- One leg of the lower half of a ladder mast, on which a print carriage runs up and down.
- Datum: the top of the 12 mm deck it stands on. One M8 × 30 screw comes up through the deck on the leg's axis.
- The upper leg stands on it at 1,480 mm. It is lined up by an 8 × 20 mm dowel on the axis, which may stand only 4 mm proud so that a hinge beside the joint can turn.
- Rungs, a foot bracket and the hinge screw to one face (M6), the rungs at 228 and 1,380 mm.
- V rollers 28 mm across run up the outer side, their axes 32 mm from the leg's middle. They push with up to 70 N.
- A splice plate bolts to the inner side at the joint.
- 400 a year; the mast is taken apart for each move.

Two sides need fixings and a third is a roller track, so a 40 × 40 profile with an 8 mm slot on each side does both jobs. It is stock 6063-T6, sawn to 1,480 mm and anodised. Rungs and splice clamp to nuts in the slots, so the sides need no holes.

Only the ends are worked, both in the profile's own 6.8 mm core hole. The foot is tapped M8 for 22 mm; the screw enters 30 − 12 = 18 mm. The top is opened to 7.98 mm and 16 mm deep, which grips the dowel and leaves 4 mm of it proud.

The longest free stretch is the 1,152 mm between the rungs. There a 70 N roller bows the leg at most 70 × 1152³ / (48 × 69,000 × 90,000) = 0.36 mm.

The part in build123d (millimetres):

```python
"""Lower upright."""

from build123d import *

STANDING, HANGING = (Align.CENTER, Align.CENTER, Align.MIN), (Align.CENTER, Align.CENTER, Align.MAX)
CORE = {3: 2.5, 4: 3.3, 5: 4.2, 6: 5.0, 8: 6.8}
PROFILE, PROFILE_CORNER = 40, 2.5
HALF = PROFILE / 2
SLOT = 8.2
SLOT_MOUTH = 1
SLOT_LIP = 3
SLOT_ROOM = 22
SLOT_WALL = 7.6
SLOT_DEPTH = 13.5
VOID, VOID_AT = 5.4, 15.5
DECK_TOP = 160
MAST_JOINT = 1640
UPRIGHT_THREAD = 22
MAST_DOWEL, MAST_DOWEL_TIGHT, MAST_DOWEL_PROUD = (8, 20), 7.98, 4  # in the uprights' cores, short enough to let the hinges turn


def rod(d, z0, z1, mode=Mode.ADD):
    with Locations((0, 0, z0)):
        Cylinder(d / 2, z1 - z0, align=STANDING, mode=mode)


def bore(d, z0, z1):
    rod(d, z0, z1, Mode.SUBTRACT)


def drilled(d, depth):
    """A blind hole with the drill's point."""
    bore(d, -depth, 0)
    with Locations((0, 0, -depth)):
        Cone(0, d / 2, 0.3 * d, align=HANGING, mode=Mode.SUBTRACT)


def extrusion(plane=Plane.XY):
    """The section of the 40 x 40 profile."""
    floor = HALF - SLOT_DEPTH
    flank = [(HALF, SLOT / 2 + SLOT_MOUTH), (HALF - SLOT_MOUTH, SLOT / 2), (HALF - SLOT_LIP, SLOT / 2), (HALF - SLOT_LIP, SLOT_ROOM / 2),
             (HALF - SLOT_WALL, SLOT_ROOM / 2), (floor, SLOT_ROOM / 2 - (SLOT_DEPTH - SLOT_WALL))]
    with BuildSketch(plane) as section:
        RectangleRounded(PROFILE, PROFILE, PROFILE_CORNER)
        with PolarLocations(0, 4):
            Polygon(*flank, *((u, -v) for u, v in flank[::-1]), align=None, mode=Mode.SUBTRACT)
        with GridLocations(2 * VOID_AT, 2 * VOID_AT, 2, 2):
            RectangleRounded(VOID, VOID, 1, mode=Mode.SUBTRACT)
        Circle(CORE[8] / 2, mode=Mode.SUBTRACT)
    return section.sketch


with BuildPart() as upright:
    extrude(extrusion(), amount=MAST_JOINT - DECK_TOP)
    bore(8, 0, UPRIGHT_THREAD)
    with Locations((0, 0, MAST_JOINT - DECK_TOP)):
        drilled(MAST_DOWEL_TIGHT, MAST_DOWEL[1] - MAST_DOWEL_PROUD)

result = upright.part
```
